- Carries the battery of a camera drone and keeps it from sliding.
- Datum: centre of the floor's underside, X to the nose, Z up.
- Battery: 220 × 110 × 80 mm, 3 kg, on 3 mm foam. A 5 mm foam pad at each end is to be squeezed to 4 mm.
- Two straps, 20 mm wide, go round battery and floor at x ±55.
- Worst load: 73 N downwards at full thrust.
- It rests on a flat frame plate with a 228 × 118 mm opening, and is held by M3 screws at (±96, ±62).
- It is lowered through an upper opening of 235 × 141 mm with 20 mm corners.
- Wiring crosses close underneath.
- 500 a year, in a closed body.

A bent sheet gives floor, end stops and stiffeners in one piece. 5052-H32 takes the 1.6 mm bend radius in 1.52 mm sheet; 6061-T6 would be liable to crack there.

All four flanges turn up, because the frame plate and the wiring lie directly below. The end stops are 26 mm high and 60 mm wide. Their inner faces stand 228 mm apart, which leaves 4 mm at each end of the pack for the foam. Skirts 12 mm high along both sides stiffen the span between the screws.

Outside, the floor measures 231 × 138 mm and passes the upper opening with at least 1.1 mm to spare, least at the skirts' ends. Four windows of 34 × 66 mm save about 36 g. Slots beside the battery take the straps.

The screw holes end only 2.2 mm from the side bends, so they are drilled after bending and stay round.

The part in FreeCAD (millimetres):

```python
"""Battery floor."""

import math

import FreeCAD as App
import Part
from FreeCAD import Vector

M3_CLEAR = 3.4
POST_X = 96
POST_Y = 62
FLOOR_T, FLOOR_W, FLOOR_SKIRT, FLOOR_BEND_R, FLOOR_CORNER = 1.52, 138, 12, 1.6, 4
FLOOR_STOP_W, FLOOR_STOP_H, FLOOR_WINDOW, FLOOR_WINDOW_PITCH = 60, 26, (34, 66), 50
BATTERY, BATTERY_PLAY = (220, 110, 80), 4
STRAP_X, STRAP_W, STRAP_T = 55, 20, 1.5


def corners(x, y):
    return [(x, y), (-x, y), (-x, -y), (x, -y)]


POSTS = corners(POST_X, POST_Y)


def all_round(quarter):
    """The corners of an outline that is symmetric about X and Y."""
    return [(sx * x, sy * y) for sx, sy in corners(1, 1) for x, y in quarter[::sx * sy]]


FLOOR_L = BATTERY[0] + 2 * (BATTERY_PLAY - FLOOR_BEND_R)  # between the bends
STRAP_Y = (BATTERY[1] + STRAP_T) / 2


def floor_cutouts():
    length, width = FLOOR_WINDOW
    window = Part.makeBox(length, width, FLOOR_T, Vector(-length / 2, -width / 2, 0))
    upright = [e for e in window.Edges if abs(e.CenterOfMass.z - FLOOR_T / 2) < 1e-6]
    window = window.makeFillet(8, upright)

    r = STRAP_T
    a = (STRAP_W + 5) / 2 - r
    slot = Part.Face(Part.Wire([
        Part.LineSegment(Vector(-a, -r, 0), Vector(a, -r, 0)).toShape(),
        Part.Arc(Vector(a, -r, 0), Vector(a + r, 0, 0), Vector(a, r, 0)).toShape(),
        Part.LineSegment(Vector(a, r, 0), Vector(-a, r, 0)).toShape(),
        Part.Arc(Vector(-a, r, 0), Vector(-a - r, 0, 0), Vector(-a, -r, 0)).toShape(),
    ])).extrude(Vector(0, 0, FLOOR_T))

    cutouts = [window.translated(Vector((i - 1.5) * FLOOR_WINDOW_PITCH, 0, 0)) for i in range(4)]
    cutouts += [slot.translated(Vector(x, y, 0)) for x, y in corners(STRAP_X, STRAP_Y)]
    return cutouts


def floor_flange(height, width):
    """A flange along Y, bent up from the floor's edge at x = 0."""
    inner, outer = FLOOR_BEND_R, FLOOR_BEND_R + FLOOR_T

    def point(x, z):
        return Vector(x, -width / 2, z)

    def bend_middle(r):
        return point(r * math.sqrt(0.5), outer - r * math.sqrt(0.5))

    profile = Part.Wire([
        Part.Arc(point(0, 0), bend_middle(outer), point(outer, outer)).toShape(),
        Part.LineSegment(point(outer, outer), point(outer, height)).toShape(),
        Part.LineSegment(point(outer, height), point(inner, height)).toShape(),
        Part.LineSegment(point(inner, height), point(inner, outer)).toShape(),
        Part.Arc(point(inner, outer), bend_middle(inner), point(0, FLOOR_T)).toShape(),
        Part.LineSegment(point(0, FLOOR_T), point(0, 0)).toShape(),
    ])
    flange = Part.Face(profile).extrude(Vector(0, width, 0))
    top_corners = [e for e in flange.Edges
                   if abs(e.CenterOfMass.z - height) < 1e-6
                   and abs(abs(e.CenterOfMass.y) - width / 2) < 1e-6]
    return flange.makeFillet(FLOOR_CORNER, top_corners)


FLOOR_FLAT_W = FLOOR_W - 2 * (FLOOR_BEND_R + FLOOR_T)
FLOOR_SKIRT_L = 2 * POST_X + 10


def floor_outline():
    points = all_round([(FLOOR_L / 2, FLOOR_STOP_W / 2), (FLOOR_L / 2 - 4, FLOOR_STOP_W / 2), (FLOOR_L / 2 - 4, BATTERY[1] / 2),
                        (FLOOR_SKIRT_L / 2, FLOOR_FLAT_W / 2 - 3), (FLOOR_SKIRT_L / 2, FLOOR_FLAT_W / 2)])
    return Part.Face(Part.makePolygon([Vector(x, y, 0) for x, y in points + points[:1]]))


floor = floor_outline().extrude(Vector(0, 0, FLOOR_T))
holes = [Part.makeCylinder(M3_CLEAR / 2, FLOOR_T, Vector(x, y, 0)) for x, y in POSTS]
floor = floor.cut(floor_cutouts() + holes)

stop = floor_flange(FLOOR_STOP_H, FLOOR_STOP_W).translated(Vector(FLOOR_L / 2, 0, 0))
skirt = floor_flange(FLOOR_SKIRT, FLOOR_SKIRT_L).translated(Vector(FLOOR_FLAT_W / 2, 0, 0))
flanges = [stop.rotated(Vector(0, 0, 0), Vector(0, 0, 1), angle) for angle in (0, 180)]  # end stops for the battery
flanges += [skirt.rotated(Vector(0, 0, 0), Vector(0, 0, 1), angle) for angle in (90, 270)]  # stiffening skirts

result = floor.multiFuse(flanges).removeSplitter()
Part.show(result)
```
